Tables, vinyl floors and paper mats are where this tyre has to grip, on a robot car of about 130 g. It fits a plastic rim 38 mm across and 9 mm wide. The rim has a ridge in the middle, 2 mm wide and 0.6 mm high, and six notches in its inner edge, 3 mm wide and 2 mm deep, through a 1.3 mm wall.

The axle runs 21.5 mm above the floor, and the chassis edge passes 23.5 mm ahead of it and 5 mm below. The tyre turns at 133 rpm, and sees 0.12 N m if a child holds it. It must go on by hand, without adhesive, and not creep round the rim. Make 120,000 a year.

Grip on smooth floors calls for soft rubber, so I use natural rubber, compression moulded.

The axle height sets 43 mm outside, as moulded. Stretched onto the rim, the tyre measures about 43.8 mm, which leaves 2.1 mm to the chassis edge, 24.0 mm from the axle. It also lifts the axle by 0.4 mm, but over the 59 mm to the car's front roller that is a tilt of only 0.4 degrees, which does no harm. The bore is 37.1 mm, 2.4 % under the rim. That stretch seats the tyre and is easy by hand. A groove inside takes the rim's ridge and stops the tyre walking off sideways.

Stretch alone may let it creep, so six lugs, 2.9 mm wide, drop into the rim's notches. With the wheel held, 0.12 N m at about 18.4 mm radius is 6.5 N, or 1.1 N per lug.

The tread has two staggered rows of 32 blocks. The grooves between them are 1 mm wide, slant 30 degrees and are at most 0.7 mm deep, so the cured ring can be stripped out of the mould. A plain groove round the middle gives the mould its parting line, away from the rubber that touches the floor.

The part in CadQuery (millimetres):

```python
"""Tyre, drawn free of its rim. Its bore is 2.4 % under the rim's size. The axle is z, and z = 0 is the inner side."""

import cadquery as cq

SIDES = (1, -1)  # outer and inner row of the tread
TYRE_D = 43
TYRE_W = 9
TYRE_SQUEEZE = 0.45
SHOULDER_R = 0.6
BLOCKS, GROOVE_W, GROOVE_DEEP, GROOVE_SLANT, MIDDLE_GROOVE_W = 32, 1, 0.6, 30, 0.6
RIM_D, RIM_WALL, RIDGE_W, RIDGE_H = 38, 1.3, 2, 0.6
LUGS, LUG_W, LUG_DEEP = 6, 3, 2
WEB_Z = (TYRE_W + RIDGE_W) / 2  # outer side of the groove for the rim's ridge

outer, inner, middle = TYRE_D / 2, RIM_D / 2 - TYRE_SQUEEZE, TYRE_W / 2
ridge_z = WEB_Z - RIDGE_W
section = (
    cq.Sketch()
    .polygon([(inner, 0), (outer, 0), (outer, TYRE_W), (inner, TYRE_W), (inner, WEB_Z), (inner + RIDGE_H, WEB_Z),
              (inner + RIDGE_H, ridge_z + RIDGE_H), (inner, ridge_z), (inner, 0)])
    .vertices(">X")
    .fillet(SHOULDER_R)
    .reset()
    .push([(outer, middle)])
    .rect(2 * GROOVE_DEEP + 0.2, MIDDLE_GROOVE_W, mode="s")
    .reset()
)
tyre = cq.Workplane("XZ").placeSketch(section).revolve(360, (0, 0, 0), (0, 1, 0))

for side in SIDES:  # two staggered rows of slanted grooves
    groove = (
        cq.Workplane("XY")
        .box(2 * GROOVE_DEEP + 0.1, GROOVE_W, middle + 1.2, centered=(True, True, False))
        .rotate((0, 0, 0), (1, 0, 0), 90 - side * (90 - GROOVE_SLANT))
        .translate((0, 0, middle))
        .val()
    )
    tyre = tyre.cut(
        cq.Workplane("XY")
        .polarArray(outer, side * 90 / BLOCKS, 360, BLOCKS)
        .eachpoint(lambda loc: groove.moved(loc))
    )

lugs = (  # lugs that key it to the rim
    cq.Workplane("XY")
    .polarArray(RIM_D / 2 - RIM_WALL, 0, 360, LUGS)
    .rect(RIM_WALL + 0.1, LUG_W - 0.1, centered=(False, True))
    .extrude(LUG_DEEP)
)

result = tyre.union(lugs)
```
